A jib's pillar needs a top section that carries the bearing seat and gives two support wheels a round track. Heights are from the top end of the pillar's tube, on the pillar's axis.

- Below: structural steel tube, 200 mm outside, 6 mm wall.
- Above: a steel ring, 200 mm outside, its underside at 260 mm. Its spigot, 181.9 mm across, points 5 mm down.
- Inside: a bearing housing 143 mm across hangs down to 140 mm.
- Outside: two polyamide wheels, 45 mm wide, run all round on a 200 mm diameter between 38 and 83 mm. Each presses with up to 5 kN.
- The jib's moment of 5.7 kN m passes from ring to tube, in any direction.
- Grit and damp; 200 a year.

The piece has to be a true track and a full-strength link between tube and ring. Drawn tube isn't round enough for wheels, so I turn thick S355 tube to 200 mm outside and leave a 10 mm wall. The 180 mm bore clears the bearing housing by 18.5 mm all round.

Track and upper seat are turned at one chucking, so the ring sits true to the wheels' path. The seat is 182 mm across and 10 mm deep. Below, a 187 mm spigot, 5 mm long, enters the pillar's tube.

Both ends are butt-welded. A 7 mm bevel at the top and a 4 mm bevel at the bottom let the weld go through the wall, and the spigots back it. The lower weld is only as thick as the tube's 6 mm wall; there the moment gives 5.7 kN m / 172,000 mm³ = 33 MPa.

CAD program (CadQuery, mm):

```python
"""Pillar neck."""

import cadquery as cq

LEAD_IN = 1
PILLAR_D = 200
PILLAR_WALL = 6
NECK_L, NECK_WALL, NECK_SEAT = 260, 10, 182  # the pillar's turned top, on which the arm's rollers run
ROOT_FACE = 2  # the neck's ends are bevelled at 45 degrees to this land; their butt welds go right through and fill the bevels
RING_SPIGOT = 5
NECK_SPIGOT_D = PILLAR_D - 2 * PILLAR_WALL - 1

spigot = (
    cq.Workplane("XY")
    .circle(NECK_SPIGOT_D / 2)
    .extrude(-RING_SPIGOT)
    .faces("<Z")
    .edges()
    .chamfer(LEAD_IN / 2)
)

neck = (
    cq.Workplane("XY")
    .circle(PILLAR_D / 2)
    .extrude(NECK_L)
    .faces(">Z")
    .edges()
    .chamfer((PILLAR_D - NECK_SEAT) / 2 - ROOT_FACE)
    .faces("<Z")
    .edges()
    .chamfer(PILLAR_WALL - ROOT_FACE)
    .union(spigot)
    .faces(">Z")
    .workplane()
    .cboreHole(PILLAR_D - 2 * NECK_WALL, NECK_SEAT, 2 * RING_SPIGOT)
    .faces(">Z")
    .edges(cq.selectors.RadiusNthSelector(0))
    .chamfer(LEAD_IN / 2)
)

result = neck
```
